An oil-filled thruster keeps its oil just above sea pressure with a spring behind a rolling diaphragm. The plunger passes the spring's force to the diaphragm and shows how much oil is left.

Datum is the cap's joint face; distances run outward, away from the oil. The cap's bore is 50 mm, and the diaphragm, 1.2 mm thick, must fold double between bore and plunger. The plunger's face travels from 16 mm outside the joint to 6 mm inside it. The spring is 26 mm outside, of 1.8 mm wire, and stands on a floor at 40 mm. Beyond that floor a guide hole of 10.3 mm runs to the cap's outer face at 48 mm. At the inner end of the travel, a DIN 471 ring for a 10 mm shaft must come to rest on that face.

The spring presses with 25 to 49 N. Sea water fills the cap. Twelve a year.

Sea water and a sliding fit with no grease point to acetal, turned from bar and parted off.

The head is 42 mm across, which leaves 4 mm all round in the 50 mm bore: two layers of diaphragm take 2.4, and the rest is for the turn of the fold. It is 4 mm thick, ample for 49 N. Behind it a boss of 22.1 mm fits inside the spring's 22.4 mm and keeps it central.

A plain 4 mm rim would be too short for the fold, though. The fold hangs behind the face by half the way that the plunger has come from its outermost place, 11 mm at the inner end, so 7 mm of it would have no plunger beside it and could be caught under the head on the way back. So the head has a skirt, 42 mm outside and 36 mm inside, that reaches 12 mm behind the face. It clears the spring, and at the outermost place it ends at 28 mm, well short of the floor.

The stem is 10 mm in the 10.3 mm hole, and long enough to stay in the guide over the whole 22 mm of travel. The ring's groove, 9.6 mm in diameter and 1.1 wide, starts 54 mm behind the face, which is 48 plus the 6 mm of inward travel. So the ring lands on the cap just as the oil is used up, and its distance from the cap reads as oil in hand. Another 3 mm of stem, chamfered at the tip, backs the groove.

The part in CadQuery (millimetres):

```python
"""Plunger. Its face toward the diaphragm lies on z = 0, and its stem points to -z, away from the oil."""

import cadquery as cq

TUNNEL = dict(body=80)
END_L = 48
DIAPHRAGM_L = 16
PLUNGER_T = 4
STEM_D = 10
PLUNGER_STROKE = 22
SKIRT_L, SKIRT_T = PLUNGER_STROKE / 2 + 1, 3  # the diaphragm's fold hangs up to half the stroke behind the face
STEM_CLIP, STEM_TIP = (9.6, 1, 1.8, 3.3), 3  # DIN 471; it stops the plunger with the spring still pressing
COMPENSATOR = dict(wire=1.8, outer=26)


def groove(inner, outer, z, width):
    return cq.Workplane("XY", origin=(0, 0, z - width / 2)).circle(outer / 2).circle(inner / 2).extrude(width)


def clip_slot(clip):
    return clip[1] + 0.1


STEM_CLIP_Z = DIAPHRAGM_L - END_L - PLUNGER_STROKE - clip_slot(STEM_CLIP) / 2
PLUNGER_L = STEM_TIP + clip_slot(STEM_CLIP) / 2 - STEM_CLIP_Z


def plunger_d(t):
    return t["body"] - 38


def plunger_stem(t):
    boss, r = COMPENSATOR["outer"] / 2 - COMPENSATOR["wire"] - 0.15, STEM_D / 2
    rim = plunger_d(t) / 2
    return [
        (rim, -SKIRT_L),
        (rim - SKIRT_T, -SKIRT_L),
        (rim - SKIRT_T, -PLUNGER_T),
        (boss, -PLUNGER_T),
        (boss, -2 * PLUNGER_T),
        (r, -2 * PLUNGER_T),
        (r, 1 - PLUNGER_L),
        (r - 1, -PLUNGER_L),
    ]


t = TUNNEL

result = (
    cq.Workplane("XZ")
    .polyline([(0, 0), (plunger_d(t) / 2, 0), *plunger_stem(t), (0, -PLUNGER_L)])
    .close()
    .revolve(360, (0, 0, 0), (0, 1, 0))
    .cut(groove(STEM_CLIP[0], STEM_D + 1, STEM_CLIP_Z, clip_slot(STEM_CLIP)))
)
```
